A 43 kg battery with a flat steel underside, 300 mm wide and 400 long, is drawn out through the front of a field robot on a pair of runners, centred 126 mm either side of the middle. Measured forward from the battery's parked centre, each runner lies on two level plates, one reaching from -225 to 225 mm and the other from 232 to 694, with M4 threads at -170, 0, 170, 330, 470 and 640; an M6 screw that clamps the battery passes through at 246, a 15 mm stud stands at -212, and the battery's guides begin 152 mm from the middle. Grit and damp get in, nobody should have to grease it, and 20 runners are made a year.

Acetal slides on steel without grease and takes up hardly any water. At a friction of about 0.25 the battery moves with 43 x 9.81 x 0.25 = 105 N, an easy pull for two people. The pressure is tiny: 422 N on two runners 40 wide is 0.013 MPa.

One strip runs the whole way, from -198 to 664 mm. It bridges the 7 mm gap between the plates, where a joint would catch the battery's edge, and stops short of the stud. At 40 mm wide it stays 6 mm inside the guides.

The thickness of 5 mm comes from the screws. M4 countersunk heads lie 0.4 mm under the sliding face, and about 2.4 mm of acetal remains beneath them. A 6.6 mm hole passes the clamping screw. The outline is laser cut from sheet with 4 mm corners, then drilled and countersunk in a jig.

CAD program (FreeCAD, mm):

```python
"""Slide strip. y runs rearward from the battery's parked centre, so the brief's forward measures change sign here; x = 0 is the strip's own middle, z = 0 its underside."""

import FreeCAD as App
import Part
from FreeCAD import Vector

EAR_HOLES = (-246, 212)
STRIP_W, STRIP_T, STRIP_FROM, STRIP_TO, STRIP_SCREW_Y = 40, 5, -664, 198, (-640, -470, -330, -170, 0, 170)
CLEAR = {2.5: 2.9, 3: 3.4, 4: 4.5, 5: 5.5, 6: 6.6, 8: 9, 10: 11, 12: 13.5}
SUNK = 2.24  # ISO 10642 head, times the thread


def countersunk(m, depth):
    head, hole = SUNK * m / 2, CLEAR[m] / 2
    shank = Part.makeCylinder(hole, depth + hole - head, Vector(0, 0, -depth))
    cone = Part.makeCone(hole, head + 1.5, head + 1.5 - hole, Vector(0, 0, hole - head))
    return shank.fuse(cone)


STRIP_SINK = 0.4  # the screws' heads lie this far under the sliding face

slide = Part.makeBox(STRIP_W, STRIP_TO - STRIP_FROM, STRIP_T, Vector(-STRIP_W / 2, STRIP_FROM, 0))
corners = [e for e in slide.Edges if e.BoundBox.ZLength > STRIP_T / 2]
slide = slide.makeFillet(4, corners)
slide = slide.cut(Part.makeCylinder(CLEAR[6] / 2, STRIP_T + 2, Vector(0, EAR_HOLES[0], -1)))

screw = countersunk(4, STRIP_T)
for y in STRIP_SCREW_Y:
    slide = slide.cut(screw.translated(Vector(0, y, STRIP_T - STRIP_SINK)))

result = slide.removeSplitter()
Part.show(result)
```
